This deck carries a small servo's gear axes above its motor; 100,000 are needed a year. Measured from the metal case's top face (z) and centre (x, y), it fills a recess of 38.4 x 18.4 mm, 3.1 mm deep, is clamped at z 1 by a cover with 2 mm screws at (±17.6, ±7.6), and takes at x -10 the motor's 6.4 mm boss, whose 3.8 mm pinion reaches z 1.1; at x -10.45 a standing 1.5 mm pin, whose gear rests at z 4.3 and surrounds it, 8.6 mm wide, down to z 1.3; at x -1 a 3.6 mm bush under a 15.4 mm wheel that meshes with the pinion from z -0.2. At x 10.25 it carries a bearing of 6 mm bore, seated at z 1.4 under 230 N sideways, over a potentiometer with 4 mm pilot, 2 mm shaft and screws at y ±7.1.

So many seats at different heights call for a moulding, and 230 N on the bearing calls for glass fibre: PA6-GF30.

The pin at x = -10.45 stands almost over the motor pinion, so a tower of 3.5 mm radius bridges the pinion. It is hollow up to z = 1.3 and open toward the wheel, and it grips the pin over about 2 mm above that. The gear's 8.6 mm bore clears it by 0.8 mm.

The bearing's inner ring is pressed on a post of 6.03 mm, bored 2.3 mm for the potentiometer's shaft. The side load acts 1.5 mm above the post's shoulder and gives 230 x 1.5 / 21 = 16 MPa there. Two beams 1.6 mm wide and 4.1 mm deep carry the post from rim to rim, since the floor between the ribs is only 1.1 mm thick.

Crush ribs on the long sides take up the 0.05 mm of play in the case.

The model, in CadQuery:

```python
"""Gear deck."""

from math import radians, tan
import cadquery as cq

DRAFT = 1
WALL = 1.15
LEAD_IN = 0.3
SCREW_X, SCREW_Y = 17.6, 7.6
SCREW_HOLE = 2.2
SCREW_SPOTS = [(sx * SCREW_X, sy * SCREW_Y) for sx in (-1, 1) for sy in (-1, 1)]
SPIGOT_L, SPIGOT_W, SPIGOT_R, SPIGOT_PLAY = 38.3, 18.3, 0.8, 0.05
CRUSH_RIB_X, CRUSH_RIB_R = 13.5, 0.4
STAGE_1 = (0.3, 10, 50)  # the finest hob's module
STAGE_2 = (0.3, 12, 51)
STAGE_4 = (0.5, 11, 34)
SNUG = 0.015
PRESS = 0.03


def centres(stage):
    module, pinion, wheel = stage
    return module * (pinion + wheel) / 2


OUT_X = 10.25
CENTRE_X = OUT_X - centres(STAGE_4)
END_X = CENTRE_X - centres(STAGE_2)
MOTOR_X = CENTRE_X - centres(STAGE_1)
OIL_GAP = 0.05
WHEEL_1_Z = -0.2
WHEEL_2_Z = 1.3
DRUM_DEPTH = 3
PINION_2_Z = WHEEL_2_Z + DRUM_DEPTH
OUT_GEAR_Z = 2.9
HUB_H = 1.5
END_PIN_D = 1.5
END_PIN_Z = 1.95
BUSH_D, BUSH_H = 3.6, 2
DECK_BUSH_Z = WHEEL_1_Z - OIL_GAP - BUSH_H  # the centre pin's foot too
BEARING_BORE = 6
LOWER_BEARING_Z = OUT_GEAR_Z - HUB_H
EDGE_R = 0.4
DECK_BOTTOM, DECK_UNDER, DECK_FLOOR, DECK_RIM, DECK_WALL, DECK_PAD_R = -3.1, -1.6, -0.5, 1, 1, 2
TOWER_R, TOWER_HOLLOW_R, TOWER_CEILING, TOWER_H, THRUST_R = 3.5, 2.2, 1.3, 4, 1.4
WHEEL_1_ROOM = 7.9  # radius kept free round the centre pin, so that the first gear drops straight on
POST_SHOULDER_D, POST_H, POST_BORE = 6.7, 4.3, 2.3
BEAM_W, BEAM_PITCH = 1.6, 4  # two beams of the deck's full depth carry the post from rim to rim
MOTOR_BOSS_D = 6.4
POT_PILOT_D = 4
POT_PILOT_H = 1.8
POT_SCREW_Y = 7.1
POT_SCREW_PILOT = 1.35
POT_BOSS_R = 1.75


def round_piece(points):
    """A round piece about z, from the (radius, height) corners of its half section."""
    return cq.Workplane("XZ").polyline(points).close().revolve(360, (0, 0, 0), (0, 1, 0))


def seat(d, mouth, floor, lead=LEAD_IN):
    """A blind bore about z with a lead-in at its mouth."""
    step = lead if floor > mouth else -lead
    return round_piece([(0, mouth), (d / 2 + lead * tan(radians(30)), mouth), (d / 2, mouth + step), (d / 2, floor), (0, floor)])


def deck_pocket(mouth, floor, ribs):
    """The deck's hollow, above or below: inside its rim, clear of pads, bosses, the post's beams and the ribs."""
    outline = (
        cq.Sketch()
        .rect(SPIGOT_L - 2 * DECK_WALL, SPIGOT_W - 2 * DECK_WALL)
        .push(SCREW_SPOTS)
        .circle(DECK_PAD_R, mode="s")
        .reset()
        .push([(OUT_X - BEAM_PITCH / 2, 0), (OUT_X + BEAM_PITCH / 2, 0)])
        .rect(BEAM_W, SPIGOT_W, mode="s")
        .reset()
        .push([(OUT_X, -POT_SCREW_Y), (OUT_X, POT_SCREW_Y)])
        .rect(BEAM_PITCH, 2 * POT_BOSS_R, mode="s")
        .reset()
        .clean()
    )
    plane = cq.Workplane("XY", origin=(0, 0, mouth))
    pocket = (
        plane.placeSketch(outline)
        .extrude(floor - mouth)
        .edges()
        .filter(lambda e: abs(e.Center().z - mouth) > EDGE_R)
        .fillet(EDGE_R)
    )
    return pocket.cut(cq.Workplane("XY", origin=(0, 0, mouth)).placeSketch(ribs).extrude(floor - mouth))


post_r = (BEARING_BORE + PRESS) / 2
# the lower bearing's inner ring is pressed on the post
post = round_piece([(0, DECK_FLOOR), (POST_SHOULDER_D / 2 + 0.05, DECK_FLOOR), (POST_SHOULDER_D / 2, LOWER_BEARING_Z), (post_r, LOWER_BEARING_Z),
                    (post_r, POST_H - LEAD_IN), (post_r - LEAD_IN, POST_H), (0, POST_H)])

upper_ribs = (  # a flange over both beams, and a rib from the post to the end wall
    cq.Sketch()
    .push([(OUT_X, 0)])
    .rect(BEAM_PITCH, SPIGOT_W)
    .reset()
    .push([((OUT_X + SPIGOT_L / 2) / 2, 0)])
    .rect(SPIGOT_L / 2 - OUT_X, BEAM_W)
    .reset()
    .clean()
)

lower_ribs = (  # seats of motor, bush and potentiometer, tied to each other and to the rim
    cq.Sketch()
    .rect(SPIGOT_L, BEAM_W)
    .push([(MOTOR_X, 0), (CENTRE_X, 0)])
    .rect(BEAM_W, SPIGOT_W)
    .reset()
    .push([(MOTOR_X, 0)])
    .circle(MOTOR_BOSS_D / 2 + WALL)
    .reset()
    .push([(CENTRE_X, 0)])
    .circle(BUSH_D / 2 + WALL)
    .reset()
    .push([(OUT_X, 0)])
    .circle(POST_SHOULDER_D / 2)
    .reset()
    .clean()
)

spigot = cq.Sketch().rect(SPIGOT_L, SPIGOT_W).vertices().fillet(SPIGOT_R).reset()
deck = cq.Workplane("XY").placeSketch(spigot).extrude(DECK_RIM).faces(">Z").edges().chamfer(LEAD_IN / 2)
deck = deck.union(
    cq.Workplane("XY").placeSketch(spigot).extrude(DECK_BOTTOM, taper=DRAFT / 2).faces("<Z").edges().chamfer(LEAD_IN / 2)
)

# crush ribs on the long sides
crush_rib = cq.Solid.makeCone(CRUSH_RIB_R - SPIGOT_PLAY, CRUSH_RIB_R, DECK_FLOOR - DECK_UNDER + LEAD_IN)
crush_rib_y = SPIGOT_W / 2 + SPIGOT_PLAY + PRESS - CRUSH_RIB_R
deck = deck.union(
    cq.Workplane("XY", origin=(0, 0, DECK_UNDER - LEAD_IN))
    .rarray(2 * CRUSH_RIB_X, 2 * crush_rib_y, 2, 2)
    .eachpoint(lambda loc: crush_rib.moved(loc), True)
)

deck = deck.cut(deck_pocket(DECK_RIM, DECK_FLOOR, upper_ribs))
deck = deck.cut(deck_pocket(DECK_BOTTOM, DECK_UNDER, lower_ribs))

# tower over the motor pinion; it carries the end pin
tower = (
    cq.Workplane("XY", origin=(END_X, 0, DECK_FLOOR))
    .circle(TOWER_R)
    .extrude(TOWER_H - DECK_FLOOR, taper=DRAFT)
    .cut(
        cq.Workplane("XY", origin=(CENTRE_X, 0, DECK_FLOOR))
        .circle(WHEEL_1_ROOM)
        .extrude(TOWER_H - DECK_FLOOR, taper=-DRAFT)
    )
)
# the second pinion's thrust face
thrust = cq.Workplane("XY", origin=(END_X, 0, TOWER_H)).circle(THRUST_R).extrude(PINION_2_Z - OIL_GAP - TOWER_H)
deck = deck.union(tower).union(thrust)

deck = deck.union(post.translate((OUT_X, 0, 0)))
deck = deck.cut(cq.Workplane("XY", origin=(OUT_X, 0, 0)).circle(POST_BORE / 2).extrude(POST_H, both=True))

# room of the motor pinion under the tower; it opens a window toward the first wheel
deck = deck.cut(
    cq.Workplane("XY", origin=(MOTOR_X, 0, DECK_BOTTOM)).circle(TOWER_HOLLOW_R).extrude(TOWER_CEILING - DECK_BOTTOM)
)

for spots, d, mouth, floor in (([(MOTOR_X, 0)], MOTOR_BOSS_D + 0.05, DECK_BOTTOM, DECK_UNDER),
                               ([(OUT_X, 0)], POT_PILOT_D + 0.05, DECK_BOTTOM, DECK_BOTTOM + POT_PILOT_H + 0.1),
                               ([(OUT_X, -POT_SCREW_Y), (OUT_X, POT_SCREW_Y)], POT_SCREW_PILOT, DECK_BOTTOM, DECK_RIM),
                               ([(CENTRE_X, 0)], BUSH_D, DECK_FLOOR, DECK_BUSH_Z),
                               ([(END_X, 0)], END_PIN_D - SNUG, PINION_2_Z - OIL_GAP, END_PIN_Z)):
    for x, y in spots:
        deck = deck.cut(seat(d, mouth, floor).translate((x, y, 0)))

deck = deck.cut(
    cq.Workplane("XY").pushPoints(SCREW_SPOTS).circle(SCREW_HOLE / 2 - 0.05).extrude(-DECK_BOTTOM, both=True)
)

result = deck
```
